A crop-spraying drone carries 20 litres of pesticide mix in this tank, 1,500 a year. Heights are from the ground; other positions from the centreline and the frame's middle. It sits on two rails 20 mm wide, inner faces 130 mm out, tops 439 mm high at the middle and climbing 11 degrees forward. Locating screws cross each rail 108 mm ahead, 437 high, and 25 mm behind, 411 high. Two lids need 52 x 136 mm mouths centred 104 mm out, 45 ahead, 610 high, leaning 14 degrees outward, with screws at ±33 and ±45 mm. A suction filter needs a 24 mm hole below, 102 ahead, 268 high, with screws at ±20 and ±28 mm. An empty-tank sensor needs 12 mm in front, 313 high. Stay within 178 mm ahead and 98 behind, and 80 behind at rail level. Climbing, the liquid weighs up to 360 N. The user must read the level.

A closed, many-sided vessel that resists pesticide suits HDPE, rotomoulded in one piece: no seam to leak, and a cheap mould for 1,500 a year. Most outside corners are rounded by 12 mm so that powder coats them evenly, and the wall is 3.5 mm.

The body is narrow between the rails and widens above them into shoulders that lie on the pitched tops. The weight goes into the rails there, and the side screws only locate the tank. The floor slopes down to the filter's flat, so the last liquid runs to the outlet.

Two necks rise at the top, and their end faces lean outward like the lids. The mouths are routed after moulding. The remaining holes are drilled, since moulded holes would be too loose for inserts: 5 mm for the lid and filter screws, 9 mm for the locating studs, 12 mm for the sensor and 24 mm for the filter.

Six marks on each side, 0.4 mm deep, show 13 to 18 litres through the pale wall. Marks alone wouldn't tell the user which litre each stands for, so the figures 13 to 18 stand beside them, 8 mm high and 0.4 mm deep in straight strokes 1.2 mm wide, each with its foot level with its mark's lower edge. The marks are at least 12.5 mm apart, so they fit, and the 13 starts 1.5 mm above the mould's parting line, which lies 494 mm high.

CAD program (build123d, mm):

```python
"""Tank."""

from functools import cache
from math import radians, tan
from build123d import *

SIDES = (1, -1)  # left, right


def grid(a, b, x=0, y=0):
    """The four corners, a and b to each side of (x, y)."""
    return [(x + i * a, y + j * b) for j in SIDES for i in SIDES]


def point(frame, x=0, y=0, z=0):
    return (frame * Pos(x, y, z)).position


def level(z):
    return [(0, 0, z), (1, 0, z), (0, 1, z)]


def facing(origin, z_dir, x_dir=None):
    return Plane(origin, x_dir=x_dir, z_dir=z_dir).location


RAIL_X = 140
RAIL_W = 20
RAIL_H = 60
RAIL_IN = RAIL_X - RAIL_W / 2
FRAME_Z = 408
FRAME_PITCH = 11
FRAME = Pos(0, 0, FRAME_Z) * Rot(X=-FRAME_PITCH)
TANK_WALL = 3.5
TANK_R = 12
TANK_FLOOR = 268
TICK_Y, TICK_LEVELS = -80, (496.5, 509, 521.5, 534, 547, 561)  # 13 to 18 litres
FIGURE_Y, FIGURE_PITCH = -65, 6.5
# Strokes of a figure: wide, high, then the centre, from the middle of the figure's foot
STROKES = {"t": (5, 1.2, 0, 7.4), "m": (5, 1.2, 0, 4), "b": (5, 1.2, 0, 0.6), "l": (1.2, 8, -1.9, 4), "r": (1.2, 8, 1.9, 4),
           "u": (1.2, 4.6, -1.9, 5.7), "d": (1.2, 4.6, 1.9, 2.3)}
FIGURES = {"1": "r", "3": "tmbr", "4": "umr", "5": "tumdb", "6": "tmbld", "7": "tr", "8": "tmblr"}
SHOULDER = [tuple(point(FRAME, x, y, RAIL_H / 2)) for x, y in ((0, 0), (100, 0), (0, 100))]
TANK_HAUNCH = [[tuple(point(FRAME, *at)) for at in ((128.5, 0, RAIL_H / 2), (128.5, 1, RAIL_H / 2), (127.5, 0, RAIL_H / 2 - 1))], [(142, 0, 0), (142, 1, 0), (142, 0, 1)],
               [(0, -166, 0), (1, -166, 0), (0, -166, 1)], [(0, 72, 0), (1, 72, 0), (0, 72, 1)], level(390), level(510)]
TANK_UPPER = [SHOULDER, [(0, 66, 425), (50, 66, 425), (0, 90, 447)], [(156, 0, 494), (156, 50, 494), (150, 0, 430)], [(156, 0, 494), (156, 50, 494), (153, 0, 560)],
              [(0, -176, 494), (50, -176, 494), (0, -174, 440)], [(0, -176, 494), (50, -176, 494), (0, -172, 560)],
              [(0, 88.5, 494), (50, 88.5, 494), (0, 87, 420)], [(0, 88.5, 494), (50, 88.5, 494), (0, 87, 560)],
              [(0, 0, 594), (0, 50, 594), (150, 0, 577)], [(0, -174, 544), (50, -174, 544), (0, -142, 582)], [(0, 91, 542), (50, 91, 542), (0, 58, 582)]]
TANK_CHEEK = [[tuple(point(FRAME, *at)) for at in ((150, 0, 44), (150, 1, 44), (151, 0, 45))], [tuple(Vector(p) + (0, 0, 6)) for p in SHOULDER], [(164, 0, 494), (164, 50, 494), (161, 0, 430)], [(164, 0, 494), (164, 50, 494), (162, 0, 530)],
              [(162, 0, 526), (162, 50, 526), (140, 0, 552)], [(164, -140, 494), (130, -166, 494), (164, -137, 440)], [(164, -140, 494), (130, -166, 494), (164, -100, 540)],
              [(164, 62, 494), (130, 86, 494), (164, 58, 420)], [(164, 62, 494), (130, 86, 494), (164, 28, 540)], [(0, -160, 0), (1, -160, 0), (0, -160, 1)], [(0, 80, 0), (1, 80, 0), (0, 80, 1)], level(556)]
TANK_HUMP = [level(603), [(50, -170, 603), (100, -170, 560), (25, -100, 603)], [(0, -173, 520), (50, -173, 520), (0, -166, 600)], level(510),
             [(120, 0, 510), (120, 1, 510), (118, 0, 550)], [(0, 30, 510), (1, 30, 510), (0, 28, 550)]]
TANK_LOWER = [[(121, 0, 450), (121, 50, 450), (117, 0, 268)], [(0, -173, 470), (50, -173, 470), (0, -169, 300)], [(0, -169, 288), (50, -169, 288), (0, -151, TANK_FLOOR)],
              level(TANK_FLOOR), [(0, -24, TANK_FLOOR), (50, -24, TANK_FLOOR), (0, 56, 303)],
              [(0, 56, 303), (50, 56, 303), (0, 76, 336)], [(0, 76, 336), (50, 76, 336), (0, 78, 450)], level(500)]
NECK_AT, NECK_LEAN, NECK_W, NECK_L, MOUTH_W, MOUTH_L = (104, -45, 610), 14, 86, 170, 52, 136
NECKS = [Pos(side * NECK_AT[0], *NECK_AT[1:]) * Rot(Y=side * NECK_LEAN) for side in SIDES]
INSERT_HOLE = 5
COLLAR_SCREWS = grid(33, 45)
TANK_STUDS = (-112, 24)
SUMP, SUMP_HOLE, SUMP_SCREWS = Pos(0, -102, TANK_FLOOR), 24, grid(20, 28)
LEVEL = facing((0, -169.3, 313), (0, -170, -4), (1, 0, 0))
CUT = Mode.SUBTRACT


def rect(w, h, r=0, x=0, y=0):
    return outline([(x - w / 2, y - h / 2), (x + w / 2, y - h / 2), (x + w / 2, y + h / 2), (x - w / 2, y + h / 2)], r)


def outline(corners, r=0):
    """A polygon, its corners rounded by r or by a third number of their own."""
    flat = [corner[:2] for corner in corners]
    turn = sum(a[0] * b[1] - a[1] * b[0] for a, b in zip(flat, flat[1:] + flat[:1]))
    face = Face(Wire.make_polygon(flat if turn > 0 else flat[::-1]))
    for x, y, radius in ((*corner, r)[:3] for corner in corners):
        if radius:
            face = face.fillet_2d(radius, [face.vertices().sort_by_distance((x, y, 0))[0]])
    return face


def pad(sketch, start, end, draft=0, on=Plane.XY, mode=Mode.ADD):
    """Extrudes a sketch between two heights over a plane; with draft it narrows toward the end."""
    prism = Solid.extrude(sketch.face(), (0, 0, end - start))
    if draft:
        prism = prism.draft(prism.faces() - prism.faces().filter_by(Plane.XY), Plane.XY, draft if end > start else -draft)
    add((on.location if isinstance(on, Plane) else on) * Pos(Z=start) * prism, mode=mode)


def pocket(sketch, start, end, draft=0, on=Plane.XY):
    pad(sketch, start, end, draft, on, CUT)


def bosses(d, centres, start, end, draft=0, on=Plane.XY, mode=Mode.ADD):
    """Round pads, d across at the start."""
    frame, length = on.location if isinstance(on, Plane) else on, abs(end - start)
    boss = Solid.make_cone(d / 2, d / 2 - length * tan(radians(draft)), length) if draft else Solid.make_cylinder(d / 2, length)
    add([frame * Pos(x, y, start) * Rot(X=180 * (end < start)) * boss for x, y in centres], mode=mode)


def holes(d, centres, start, end, draft=0, on=Plane.XY):
    bosses(d, centres, start, end, draft, on, CUT)


def faceted(facets, inside, r, wall=0):
    """The convex body within the facets and their mirror images, its edges rounded by r; with wall, the room inside it."""
    core = Solid.make_box(1200, 1200, 1200, Plane((-600, -600, -100)))
    for facet in facets:
        a, b, c = map(Vector, facet)
        out = (b - a).cross(c - a).normalized()
        out *= 1 if out.dot(a - inside) > 0 else -1
        at = a - out * r
        for side in SIDES[:1 + (abs(out.X) > 1e-6)]:
            core = core.split(Plane((side * at.X, at.Y, at.Z), z_dir=(side * out.X, out.Y, out.Z)), Keep.BOTTOM)
    return core.offset_3d([], r - wall, kind=Kind.ARC)


CENTRE = [(0, 0)]


@cache
def tank_form(wall=0):
    with BuildPart() as neck:
        pad(rect(NECK_W + 2 - 2 * wall, NECK_L + 4 - 2 * wall, 26 - wall, *NECK_AT[:2]), 520, 640, 1.5)
        split(bisect_by=Plane(NECKS[0]).offset(-wall), keep=Keep.BOTTOM)
        fillet(neck.faces().sort_by(Axis.Z)[-1].edges(), 6 - wall)
    with BuildPart() as form:
        add(faceted(TANK_UPPER, (0, -40, 500), TANK_R, wall))
        add([neck.part, neck.part.mirror(Plane.YZ)])
        fillet(form.edges(Select.NEW), 3 + wall)
        for facets, height in ((TANK_CHEEK, 500), (TANK_HUMP, 540), (TANK_LOWER, 400), (TANK_HAUNCH, 460)):
            add(faceted(facets, (0, -40, height), TANK_R, wall))
    return form.part


@cache
def tank_outside():
    with BuildPart() as outside:
        add(tank_form())
        for side in SIDES:
            with BuildPart(mode=CUT):  # the scale
                for litres, z in enumerate(TICK_LEVELS, 13):
                    pad(rect(14, 2, 0, TICK_Y, z), side * 148, side * 166, on=Plane.YZ)
                    for figure, shift in zip(str(litres), (-FIGURE_PITCH / 2, FIGURE_PITCH / 2)):
                        for w, h, x, y in [STROKES[stroke] for stroke in FIGURES[figure]]:  # reads from outside on both sides
                            pad(rect(w, h, 0, FIGURE_Y + side * (shift + x), z - 1 + y), side * 148, side * 166, on=Plane.YZ)
                add(Pos(-side * 0.4) * tank_form(), mode=CUT)
    return outside.part


def tank_studs():
    return [tuple(point(FRAME, 0, station, 8))[1:] for station in TANK_STUDS]


@cache
def make_tank():
    with BuildPart() as tank:
        add(tank_outside())
        add(tank_form(TANK_WALL), mode=CUT)
        for neck in NECKS:
            pocket(rect(MOUTH_W, MOUTH_L, 12), 1, -6, on=neck)
            holes(INSERT_HOLE, COLLAR_SCREWS, 1, -8, on=neck)
        holes(SUMP_HOLE, CENTRE, -1, 6, on=SUMP)
        holes(INSERT_HOLE, SUMP_SCREWS, -1, 6, on=SUMP)
        holes(12, CENTRE, 1, -6, on=LEVEL)
        holes(9, tank_studs(), -RAIL_IN, RAIL_IN, on=Plane.YZ)
    return tank.part


result = make_tank()
```
